Please design the shaft of a 1.5 kW servo motor, 5000 rpm at most. Positions run rearward from the mounting face, in mm.

- Output: 19 h6 from -55, for a key 6 × 6 × 42.
- Seal lip for 20 mm, -2.5 to 3.5.
- Bearing 20 mm bore, 6 to 20, with a 1.2 mm circlip ahead of it.
- Rotor pack, 24 mm bore, pressed on, 29 to 99.
- Brake hub, 22.03 mm bore, 113 to 130, key 6 × 6 × 10, circlip behind.
- Bearing 17 mm bore, 144 to 156.
- Encoder spindle, 6 mm bore, from 160; room to 174. Two set screws at 165.5, 120° apart, one in line with the keys.

Everything from the rotor pack back goes on from the rear. Loads: 490 N across at -27.5, 196 N along, 14.3 N m peak.

C45 bar is turned, and the seats are ground between centres so that they run true to each other. The seal's track is induction-hardened against the lip.

A 26 mm collar from 20 to 29 mm is the shoulder for the front bearing on one side and for the rotor pack on the other. Behind it the diameters only step down: 24.05 for the press fit, 23.8, 22, 21.5, 17.01 and 5.98 mm. Each part therefore slides freely until it reaches its own seat.

The closed end of the output keyway, 10 mm ahead of the face and taken as a 15.5 mm round, sees about 41 MPa in bending and torsion. The front circlip's groove sees about 30 MPa but is a sharper notch. Both are low for C45. The keyways are 5.96 mm wide, to hold their keys tight. A flat 0.5 mm deep on the stub takes one set screw and clocks the encoder to the keys.

The part in FreeCAD (millimetres):

```python
"""Shaft."""

import math

import FreeCAD as App
import Part
from FreeCAD import Vector

LEAD_IN = 0.5
FRONT_BEARING, FRONT_BEARING_Y = (20, 47, 14, 28.6, 39.5), 6
REAR_BEARING, REAR_BEARING_Y = (17, 40, 12, 24.4, 33.5), 144
BEARING_GRIP = 0.01
FRONT_SEAT_D, REAR_SEAT_D = FRONT_BEARING[0] + BEARING_GRIP, REAR_BEARING[0] + BEARING_GRIP
SHAFT_D, SHAFT_OUT, SHAFT_STEP_Y, CENTRE_HOLE = 19, 55, -3, 4
KEY_W = 6
KEYWAY_W = 5.96
KEYWAY_L = 45
KEYWAY_DEPTH = 3.5
COLLAR_D, CORE_SEAT_D, IDLE_D, HUB_SEAT_D, NECK_D, STUB_D = 26, 24.05, 23.8, 22, 21.5, 5.98
CLIP_GROOVE_W = 1.3
CLIP_GROOVE_DEPTH = 0.5
STUB_END_Y, FLAT_DEPTH, FLAT_L = 172, 0.5, 9
BALANCE_T = 3
SHEET, SHEETS, STACK_Y = 0.5, 128, 32
STACK = SHEET * SHEETS
STACK_END_Y = STACK_Y + STACK
HUB_Y = 113
HUB_L = 17
HUB_KEY_L = 10


def lean(height, angle):
    return height * math.tan(math.radians(angle))


def section(*points):
    """Half of a round piece, as (radius, z)."""
    corners = [Vector(r, 0, z) for r, z in points]
    return Part.Face(Part.makePolygon(corners + corners[:1]))


def ring(outer, inner, z, width):
    return Part.makeCylinder(outer / 2, width, Vector(0, 0, z)).cut(
        Part.makeCylinder(inner / 2, width, Vector(0, 0, z)))


def drilled(d, depth):
    """A blind hole with the drill's point, downward from z = 0."""
    half = section((0, 0), (d / 2, 0), (d / 2, -depth), (0, -depth - lean(d / 2, 20)))
    return half.revolve(Vector(0, 0, 0), Vector(0, 0, 1), 360)


COLLAR_Y = FRONT_BEARING_Y + FRONT_BEARING[2]
CORE_SEAT_Y, CORE_SEAT_END_Y = STACK_Y - BALANCE_T, STACK_END_Y + BALANCE_T
HUB_END_Y = HUB_Y + HUB_L
NECK_Y = HUB_END_Y + CLIP_GROOVE_W + 2
STUB_Y = REAR_BEARING_Y + REAR_BEARING[2] + LEAD_IN
CLIP_GROOVES = [(FRONT_BEARING[0], FRONT_BEARING_Y - CLIP_GROOVE_W), (HUB_SEAT_D, HUB_END_Y)]
SHAFT_FRONT = [(SHAFT_D / 2 - LEAD_IN, -SHAFT_OUT), (SHAFT_D / 2, LEAD_IN - SHAFT_OUT), (SHAFT_D / 2, SHAFT_STEP_Y - 1), (FRONT_SEAT_D / 2, SHAFT_STEP_Y),
               (FRONT_SEAT_D / 2, COLLAR_Y), (COLLAR_D / 2, COLLAR_Y)]
SHAFT_REAR = [(COLLAR_D / 2, CORE_SEAT_Y), (CORE_SEAT_D / 2, CORE_SEAT_Y), (CORE_SEAT_D / 2, CORE_SEAT_END_Y), (IDLE_D / 2, CORE_SEAT_END_Y + 1),
              (IDLE_D / 2, HUB_Y), (HUB_SEAT_D / 2, HUB_Y), (HUB_SEAT_D / 2, NECK_Y - 1), (NECK_D / 2, NECK_Y), (NECK_D / 2, REAR_BEARING_Y),
              (REAR_SEAT_D / 2, REAR_BEARING_Y), (REAR_SEAT_D / 2, STUB_Y - LEAD_IN), (REAR_SEAT_D / 2 - LEAD_IN, STUB_Y),
              (STUB_D / 2, STUB_Y), (STUB_D / 2, STUB_END_Y - 0.3), (STUB_D / 2 - 0.3, STUB_END_Y)]
CENTRE_DEPTH = CENTRE_HOLE / 2 / math.tan(math.radians(30))
REAR_CENTRE_HOLE, CENTRE_PILOT, CENTRE_PILOT_L = 3, 1.6, 3.5


def keyway(d, z, length):
    """A round-ended keyway about z, in a shaft of that diameter."""
    floor = d / 2 - KEYWAY_DEPTH
    r = KEYWAY_W / 2
    low, high = z - length / 2 + r, z + length / 2 - r
    a, b = Vector(r, floor, low), Vector(r, floor, high)
    c, e = Vector(-r, floor, high), Vector(-r, floor, low)
    outline = Part.Wire([
        Part.LineSegment(a, b).toShape(),
        Part.Arc(b, Vector(0, floor, high + r), c).toShape(),
        Part.LineSegment(c, e).toShape(),
        Part.Arc(e, Vector(0, floor, low - r), a).toShape(),
    ])
    return Part.Face(outline).extrude(Vector(0, KEY_W, 0))


def make_shaft():
    half = section((0, CENTRE_DEPTH - SHAFT_OUT), (CENTRE_HOLE / 2, -SHAFT_OUT), *SHAFT_FRONT, *SHAFT_REAR, (REAR_CENTRE_HOLE / 2, STUB_END_Y),
                   (0, STUB_END_Y - CENTRE_DEPTH * REAR_CENTRE_HOLE / CENTRE_HOLE))
    shaft = half.revolve(Vector(0, 0, 0), Vector(0, 0, 1), 360)
    pilot = drilled(CENTRE_PILOT, CENTRE_PILOT_L)
    shaft = shaft.cut(pilot.translated(Vector(0, 0, STUB_END_Y)))
    shaft = shaft.cut(pilot.rotated(Vector(0, 0, 0), Vector(1, 0, 0), 180).translated(Vector(0, 0, -SHAFT_OUT)))
    for d, y in CLIP_GROOVES:
        shaft = shaft.cut(ring(COLLAR_D, d - 2 * CLIP_GROOVE_DEPTH, y, CLIP_GROOVE_W))
    shaft = shaft.cut(keyway(SHAFT_D, -SHAFT_OUT, 2 * KEYWAY_L))
    shaft = shaft.cut(keyway(HUB_SEAT_D, HUB_Y + HUB_L / 2, HUB_KEY_L))
    flat = Part.makeBox(STUB_D, STUB_D, FLAT_L, Vector(-STUB_D / 2, STUB_D / 2 - FLAT_DEPTH, STUB_END_Y - FLAT_L))
    return shaft.cut(flat)


result = make_shaft()
Part.show(result)
```
